Design the vessel of a bench ultrasonic cleaner, holding at least 20 litres of mild alkaline detergent up to 70 °C, its fill level marked. It hangs by its rim, with about 400 N, on a case 520 × 316 mm outside, whose 1 mm walls wear trim 4 mm wide and 1.5 mm thick on top, and spills must fall outside it; a lid plug of 494 × 294 mm with 52 mm corners enters the mouth, a basket of 460 × 260 mm stands on feet 224 mm either side of the centre, and an 18 mm drain tube meets the floor 182 mm right and 36 mm rearward of it. Fourteen 60 W transducers are bonded under the floor within 400 × 208 mm, two 250 W heaters of 130 × 50 mm lie on the back wall 25 to 75 mm above it, and 4,000 vessels are needed a year.

Seams in a vibrating floor could crack and hold dirt, so I deep draw the vessel from 1 mm 304 stainless, in three stages with anneals. At 4,000 a year the tools are reasonable.

The 500 × 300 mm mouth leaves 3 mm around the lid's plug. Drawing 200 mm deep calls for 55 mm corners, and the lower walls lean in 1.5° to release the punch. With a 14 mm floor radius the flat ends 227 mm from the centre, just beyond the basket's feet. A 5 mm step, 24 mm below the rim, marks the fill at about 24 litres.

Thin steel passes the heat easily: 250 / (0.13 × 0.05) = 38 kW/m², and 38,000 × 0.001 / 15 = 2.5 K across the wall.

The 530 × 326 mm flange gives the 4 mm trim a flat seat at least 5 mm wide. Its edge turns down 4 mm outside the case and ends 2.5 mm below the case's top, so spills drip outside. The 18.1 mm drain hole, pierced last, is the only hole.

The model, in CadQuery:

```python
"""Tank."""

import math
import cadquery as cq

SHEET = 1
TANK_L, TANK_W, TANK_DEEP, TANK_R = 500, 300, 200, 55
FLANGE_L, FLANGE_W, FLANGE_R, SKIRT, SKIRT_R = 530, 326, 8, 5, 3
STEP_DOWN, STEP_W, STEP_H, STEP_R = 24, 5, 4, 4
TAPER, MOUTH_R, FLOOR_R = 1.5, 5, 14
LOWER_H = TANK_DEEP - STEP_DOWN - STEP_H
LEAN_IN = math.tan(math.radians(TAPER))
PIPE_D = 18
PIPE_PLAY = 0.1
DRAIN_X = 182
DRAIN_Y = 36


def rounded(length, width, radius):
    return cq.Sketch().rect(length, width).vertices().fillet(radius)


def tank_levels():
    """Height, inset from the opening and edge radius, from the mouth down."""
    return [(TANK_DEEP, 0, MOUTH_R), (TANK_DEEP - STEP_DOWN, 0, STEP_R), (LOWER_H, STEP_W, STEP_R), (0, STEP_W + LOWER_H * LEAN_IN, FLOOR_R)]


def sunk_block(outline, edge, opening, levels):
    """A block with a rounded hollow: the upper face of a pressing."""
    top, bottom = levels[0][0], levels[-1][0] - 10
    block = (
        cq.Workplane("XY", origin=(0, 0, bottom))
        .placeSketch(rounded(*outline))
        .extrude(top - bottom)
        .faces(">Z")
        .edges()
        .fillet(edge)
    )
    sections = [
        rounded(opening[0] - 2 * inset, opening[1] - 2 * inset, opening[2] - inset).moved(cq.Location(cq.Vector(0, 0, z)))
        for z, inset, _ in levels
    ]
    block = block.cut(cq.Workplane("XY").placeSketch(*sections).loft(ruled=True))
    x, y = opening[0] / 2 + 1, opening[1] / 2 + 1
    for z, _, radius in levels:
        block = block.edges(cq.selectors.BoxSelector((-x, -y, z - 0.1), (x, y, z + 0.1))).fillet(radius)
    return block.solids()


def tank_block():
    return sunk_block((FLANGE_L, FLANGE_W, FLANGE_R), SKIRT_R, (TANK_L, TANK_W, TANK_R), tank_levels())


tank = tank_block().faces("<Z").shell(-SHEET)

skirt_plane = cq.Workplane("XY", origin=(0, 0, TANK_DEEP - SKIRT))
trim = skirt_plane.rect(FLANGE_L + 10, FLANGE_W + 10).extrude(-TANK_DEEP - 20)
core = (
    cq.Workplane("XY", origin=(0, 0, TANK_DEEP - SKIRT))
    .placeSketch(rounded(FLANGE_L - 10, FLANGE_W - 10, FLANGE_R))
    .extrude(-TANK_DEEP - 20)
)
tank = tank.cut(trim.cut(core))

drain = (
    cq.Workplane("XY", origin=(DRAIN_X, DRAIN_Y, 0))
    .circle((PIPE_D + PIPE_PLAY) / 2)
    .extrude(2 * SHEET, both=True)
)
result = tank.cut(drain)
```
